In a 200 A switch, forked contacts are bolted to copper bars with M8 x 20 bolts from behind. The thread must sit between the fork's legs, where no spanner reaches. Each switch has 16 such joints, and three more that use the same bolt: 38,000 pieces a year.

- Datum: the fork's inner floor, on the bolt's axis.
- The floor is flat for 20 mm between the legs. These lean inward and, at a height of 10 mm, are 18.4 mm apart in six of the forks and about 21 mm in the other ten. Along the other direction the fork is 20 mm wide and open.
- The bolt's end stands 11.2 to 11.7 mm above the floor.
- In those three the piece lies loose in a moulded pocket instead, 21 x 18 mm at its mouth, 0.4 mm less at its floor, and 12 mm deep. The bolt enters it by 10.4 mm.
- It must not turn while the bolt is tightened.
- Indoors.

No tool can hold a hexagon nut here, so the piece must lock itself against the legs. I make it a block of 17 x 20 mm. It slides in with 0.7 mm to each leg at its top edge in the six narrow forks, and about 2 mm in the ten wide ones. But its diagonal is about 25 mm, so it jams after about 5 degrees in the narrow forks and after about 15 at most in the wide ones. The same outline fits the moulded pocket with about 0.3 mm on each side.

The block is 10 mm thick. That gives more than a full nut's thread for M8, and the bolt still comes through, by 1.2 mm or more in the forks and 0.4 mm in the pockets.

It is laser cut from S355 plate, drilled, tapped and zinc plated. The corners have a radius of 1 mm, so they do not dig into the copper or the moulding. With one size for all 19 joints, the assembler cannot pick the wrong one.

The part in build123d (millimetres):

```python
"""Stab nut."""

from build123d import *

O = Location()
BAR_W = 20
STAB_NUT_T = 10


def rect(x0, y0, x1, y1, r=0):
    return [(x0, y0, r), (x1, y0, r), (x1, y1, r), (x0, y1, r)]


def pad(place, amount, outline, holes=(), taper=0, mode=Mode.ADD):
    """Extrudes an outline of (x, y) or (x, y, corner radius), with holes (x, y, d)."""
    with BuildSketch() as sketch:
        Polygon(*[p[:2] for p in outline], align=None)
        for x, y, r in (p for p in outline if any(p[2:])):
            fillet(sketch.vertices().sort_by_distance((x, y, 0))[0], r)
        for x, y, d in holes:
            with Locations((x, y)):
                Circle(d / 2, mode=Mode.SUBTRACT)
    extrude(place * sketch.face(), amount, dir=Plane(place).z_dir, taper=taper, mode=mode)


w = BAR_W / 2
with BuildPart() as p:
    pad(O, STAB_NUT_T, rect(1.5 - w, -w, w - 1.5, w, 1), [(0, 0, 8)])

result = p.part
```
